The shaft turns with a belt idler at up to 2,222 rpm and joins its parts into one unit that can be built on the bench. From the upper bearing's outer face downward, the stack is a 6 mm bearing, 29 mm of pulley and spacers, and a second 6 mm bearing; all bores are 10 mm, the pulley's and spacers' 10.02 mm. The inner rings' faces reach 13.8 mm across. Above the stack 1.3 mm is free, and below it 6.5 mm within a 19 mm hole. The belt, 25 mm wide and centred in the stack, pulls with 580 N, or 1,440 N if it is set far too tight. Production is 1,000 a year.

With only 1.3 mm free above, the shaft gets a head 1 mm thick and 13 across, which bears on the inner ring alone. An M6 thread in the other end takes a screw and washer, for which 6.5 mm is enough. The shaft is 40.5 long, 0.5 short of the 41 mm stack, so the screw clamps the rings and not the shaft's end.

At 1,440 N the middle sees 720 × (17.5 − 6.25) = 8,100 N·mm. On a 10 mm section that is 8,100/98 = 83 MPa, reversing with each turn, which stainless 303 bears. It turns easily too. The thread's drilled hole ends 4 mm short of the middle.

A diameter of 9.99 slides into all the bores by hand. The thin head sets the limit for the screw: 4 N·m pulls about 3.3 kN, or 3,300/(π × 10 × 1) = 105 MPa in shear.

The part in build123d (millimetres):

```python
"""Idler shaft."""

from build123d import *

PITCH = {3: 0.5, 4: 0.7, 5: 0.8, 6: 1.0, 8: 1.25}
TAP_DEPTH = {3: 10, 4: 11, 5: 13, 6: 13}  # of blind threads
LEAD_IN = 0.4
PULLEY_W = 26
FLANGE_T = 1
FLANGE_HUB = 0.5
SPAN = PULLEY_W + 2 * (FLANGE_T + FLANGE_HUB)  # between the bearings of either pulley
IDLER_BEARING = (10, 22, 6)  # 6900
IDLER_HUB = 13
IDLER_HEAD_T = 1
IDLER_SHAFT_D = 9.99
DOWN = (Align.CENTER, Align.CENTER, Align.MAX)
PZ = (0, 0, 1)
NZ = (0, 0, -1)


def facing(x, y, z, normal=PZ):
    """A place on a face, with z along the face's outward normal."""
    return Plane((x, y, z), z_dir=normal).location


def outline(corners, plane=Plane.XY):
    """A sketch through corners (u, v, radius), counterclockwise."""
    with BuildSketch(plane) as sketch:
        Polygon(*[c[:2] for c in corners], align=None)
        for u, v, r in corners:
            if r:
                fillet(sketch.vertices().sort_by_distance((u, v, 0))[0], r)
    return sketch.sketch


def turned(points):
    """The half section (radius, z) of a round piece."""
    return outline([(r, z, 0) for r, z in points], Plane.XZ)


def bore(d, depth, lead_in=0):
    """A flat-bottomed hole at each active location."""
    Cylinder(d / 2, depth, align=DOWN, mode=Mode.SUBTRACT)
    if lead_in:
        Cone(d / 2, d / 2 + lead_in, lead_in, align=DOWN, mode=Mode.SUBTRACT)


def core_hole(size, depth=None):
    """The tap drill and its depth: a blind thread is drilled three pitches deeper than it is tapped."""
    return round(size - PITCH[size] + 0.01, 1), (depth or TAP_DEPTH.get(size, 0)) + 3 * PITCH[size]


def tapped(size, depth=None):
    """A blind metric thread at each active location."""
    bore(size, depth or TAP_DEPTH[size])
    bore(*core_hole(size, depth))


IDLER_SHAFT_L = SPAN + 2 * IDLER_BEARING[2] - 0.5  # short of the lower bearing's face, so that the screw clamps the stack

r, head = IDLER_SHAFT_D / 2, IDLER_HUB / 2
with BuildPart() as shaft:
    revolve(turned([(0, -IDLER_SHAFT_L), (r - LEAD_IN, -IDLER_SHAFT_L), (r, LEAD_IN - IDLER_SHAFT_L), (r, 0), (head, 0), (head, IDLER_HEAD_T), (0, IDLER_HEAD_T)]))
    with Locations(facing(0, 0, -IDLER_SHAFT_L, NZ)):
        tapped(6)

result = shaft.part
```
